- Part of the end stop in a robot's elbow: it turns with the forearm side and carries a rubber-like buffer at each end.
- Datum: joint axis, and the outer face of the reducer's flange; angles as on that flange.
- Flange: 115 mm across, 9 thick, with screw holes for M4 every 30° on a 102 mm circle, and a 6 mm hole at 165° on the same circle for a hardened pin 20 long.
- Buffers: 15° long each, 46 to 65 mm from the axis, 14 high.
- They meet a fixed lug 16° wide, half a degree past each end of a 270° travel.
- Room: from the reducer's body at 45 mm radius out to 65.8 mm; 15.5 mm high.
- Blow: 32 J at either end, absorbed over about 4°.
- Dry, closed joint. Yearly need 1,500.

The angles fix the length. A full turn less the 16° lug, 271° of travel and two 15° buffers leaves 43° of steel. It is centred on the pin hole at 165°, so the holes at 150° and 180° fall under it.

I cut it by laser from 14 mm S235 plate, mill the inner radius in one clamping with the pin's hole, and zinc plate it. The section runs from 45.2 to 65 mm radius, so each buffer is backed over its whole end face. It clears the reducer's body by 0.2 mm and the roof by 1.5 mm.

The blow averages 32 J / 0.070 rad = 458 N m, or 9 kN at the pin's 51 mm radius. Two M4 screws shouldn't carry that in shear, so the hardened pin does. The pin's hole is reamed 11.1 mm deep from below. The screws' heads are sunk 5 mm.

One pin alone doesn't hold the sector. The buffer pushes with 458 / 0.0555 = 8,250 N at 55.5 mm radius, on a line 8 mm outside the pin, and so turns the sector about it with 66 N m. Two M4 screws that clamp with about 4 kN each, 13.3 mm from the pin, hold some 16 N m by friction; past that the sector slips. So its far end comes to rest on the reducer's body, which turns with it. That end closes its gap with a lever of 18.7 mm about the pin, so at the screws the sector moves 0.2 x 13.3 / 18.7 = 0.14 mm, within their 0.25 mm of play. With an inner radius of 46 mm, like the buffers', it would move 0.71 mm and bend them.

The far end presses on the body with 66 / 0.0187 = 3,500 N. The pin then carries 11 kN, or 11,000 / 28.3 = 389 MPa. The peak will be higher and needs a test, which must also look at the reducer's bearing, as the body is its outer ring.

The model, in OpenSCAD:

```openscad
// Stop sector 3.

$fn = 96;

eps = 0.01;

clear = 4.5;
head = 7;  // ISO 4762

// The reducer
flange = 9;
pcd = 102;
screw = 4;
body = 90;
angles = [0:30:330];

// A steel sector that turns with its link. Its angles are the reducer's, its heights start at its own underside.
outer = 65;
height = 14;
middle = 165;
half = 21.5;
pin = [6, 20];  // the hardened pin that takes the blow
ends = [middle - half, middle + half];

REST_GAP = 0.2;  // under a blow the far end comes to rest on the reducer's body before the screws bend

module polar(r, angle) {
    rotate([0, 0, angle]) translate([r, 0, 0]) children();
}

module sector(inner) {
    rotate([0, 0, ends[0]])
        rotate_extrude(angle = 2 * half, $fn = 360)
            translate([inner, 0]) square([outer - inner, height]);
}

module screw_hole() {
    translate([0, 0, -eps]) cylinder(d = clear, h = height + 2 * eps);
    translate([0, 0, height - screw - 1]) cylinder(d = head + 0.5, h = screw + 1 + eps);
}

// Reamed from below, in a drilled hole with a conical point.
module pin_hole() {
    r = pin[0] / 2;
    core = r - 0.1;
    depth = pin[1] - flange + 0.1;
    drill_depth = depth + 0.55;
    rotate_extrude()
        polygon([
            [0, -eps], [r, -eps], [r, depth], [core, depth],
            [core, drill_depth], [0, drill_depth + core * tan(20)]
        ]);
}

difference() {
    sector(body / 2 + REST_GAP);

    // the holes of the reducer's flange that the stop sector covers
    for (angle = angles)
        if (ends[0] < angle && angle < ends[1])
            polar(pcd / 2, angle) screw_hole();

    polar(pcd / 2, middle) pin_hole();
}
```
